Three process gases, each metered by its own controller, must join into one line on their way to a plasma source. Design the piece in which they meet. It sits in an exhausted gas cabinet.

Positions are from the end of the middle inlet tube.

- Inlets: three parallel, level tubes of 6.35 mm outside and 4.6 mm bore, at −50, 0 and +50 mm. Their ends are in line.
- Outlet: one 6.35 mm tube that rises vertically at +25 mm. Its lower end lies 6.4 mm beyond the inlets' ends and 6.4 mm above their axis.
- End closures: two caps, 15.88 mm across, with spigots 12.58 mm in diameter and 2 mm long.
- Room: a sheet wall stands 22 mm beyond the inlets' ends. Another gas line passes 107 mm to the negative side.
- Tubes and caps are 316L. The gases, oxygen among them, must stay clean, and nothing may leak, from vacuum up to 0.2 bar above atmosphere.
- 10 machines a year, one in each.

A straight tube across the three inlets is the simplest way to join them, and it leaves no threads or seals in clean gas. I take 316L like the neighbours, so that every joint can be welded.

The tube is 15.88 mm outside, flush with the caps, and 12.68 mm inside, which gives their spigots 0.1 mm. Its bore has 126 mm² against 17 mm² in each inlet, so the three gases meet at nearly the same pressure. It ends about 14 mm beyond the inlets' ends, clear of the wall at 22 mm.

Three 6.4 mm holes on one side, 50 mm apart, take the inlets. A fourth, a quarter turn round and 25 mm from the middle, takes the outlet. The tubes enter the 1.6 mm wall by about 1.5 mm, which locates them for welding without reaching into the flow.

At 130 mm long, the tube runs on 11.8 mm past the edge of each outer hole, so the caps' welds stay clear of the inlets'. It is sawn and drilled from stock tube with a 1.65 mm wall. That has a bore of about 12.58 mm, which leaves the spigots no play, so both ends are reamed to 12.68 mm, 3 mm deep; the bore between may stay as it comes. Burrs and oil would foul the gases, and oil can burn in oxygen, so the tube is deburred and cleaned for oxygen before it is welded.

The model, in CadQuery:

```python
"""Plasma manifold.

Origin: on the tube's axis, 6.4 mm beyond the end of the middle inlet.
x runs along the tube, y points up, and z points away from the inlets.
PLASMA_Y and UNION_Y are places in the machine; only their differences count here.
"""

import cadquery as cq

PLASMA_Y = (-310, -260, -210)
LINE_D = 6.35
HEADER_D = 15.88
HEADER_BORE = 12.68
MANIFOLD_L = 130
UNION_Y = -235

length = MANIFOLD_L
taps = [y - PLASMA_Y[1] for y in PLASMA_Y]
trunk = UNION_Y - PLASMA_Y[1]

header = (
    cq.Workplane("YZ")
    .circle(HEADER_D / 2)
    .circle(HEADER_BORE / 2)
    .extrude(length / 2, both=True)
)
tap_holes = (
    cq.Workplane("XY")
    .pushPoints([(x, 0) for x in taps])
    .circle((LINE_D + 0.05) / 2)
    .extrude(-HEADER_D)
)
trunk_hole = (
    cq.Workplane("XZ")
    .center(trunk, 0)
    .circle((LINE_D + 0.05) / 2)
    .extrude(-HEADER_D)
)

result = header.cut(tap_holes).cut(trunk_hole)
```
